- Fills the gap around two headphone jacks in the front wall of an audio interface.
- Datum: centre of the wall's opening, on the wall's inner face; millimetres.
- Wall: 2 thick. The opening is an upright oblong, 9.2 wide and 25.8 high, split across by the seam between two case halves that close over the part.
- Jacks: round noses 5.4 across, axes 8.7 above and 8.3 below the datum. Their bodies are 6.4 wide and 5 high, centred on the axes; the bodies' faces stand 1.4 behind the wall, or 1.1 at the opening's lower end, where the wall leans in; the noses reach 0.4 to 0.5 past its outer face.
- The two jacks are soldered to different boards, so their spacing varies a little.
- Plug forces go into the jacks, not into this part.
- Indoor use; 30,000 a year.

Since the jacks sit on separate boards, the holes can't fit their noses closely. I make them 6.0 mm, 0.3 mm clear all round. The body is an oblong of 9 x 25.6 mm, 0.1 mm clear of the opening on each side, which leaves at least 1.1 mm of plastic around the holes behind the front chamfer.

No screw or glue is needed. A flange of 11 x 27 mm behind the wall is wider than the opening, and the jacks' bodies stop it from moving back. It is 0.9 mm thick in a gap of 1.1 to 1.4 mm, so the boards aren't forced when the case closes.

The front edge has a 0.2 mm chamfer and stays just behind the wall's face. It is an ABS moulding, parted at the back of the flange, with pins in the tool for the two holes.

The part in OpenSCAD (millimetres):

```openscad
// Surround. z = 0 is the face of its flange behind the front wall.

$fn = 96;

HALF_DEPTH = 34;
FLOAT = 0.3;
EAR_Y = -31.8;
PHONE_Z = [16, 33];
PHONE_Y = -30.6;
PHONE_NOSE = 5.4;
SURROUND_W = 9;
SURROUND_H = 25.6;
SURROUND_Z = 24.3;

flange_t = PHONE_Y - EAR_Y - FLOAT;
surround_t = HALF_DEPTH + EAR_Y - 0.25;
eps = 0.01;

// Slot along y, with an optional chamfer around its top
module slot(length, width, height, chamfer = 0) {
    hull()
        for (side = [-1, 1])
            translate([0, side * (length - width) / 2, 0]) {
                cylinder(d = width, h = height - chamfer);
                cylinder(d = width - 2 * chamfer, h = height);
            }
}

module flange() {
    translate([0, 0, -flange_t])
        slot(SURROUND_H + 1.4, SURROUND_W + 2, flange_t);
}

module surround() {
    difference() {
        union() {
            translate([0, 0, -eps])
                slot(SURROUND_H, SURROUND_W, surround_t + eps, chamfer = 0.2);
            flange();
        }
        for (z = PHONE_Z)
            translate([0, z - SURROUND_Z, -flange_t - eps])
                cylinder(d = PHONE_NOSE + 2 * FLOAT, h = flange_t + surround_t + 2 * eps);
    }
}

surround();
```
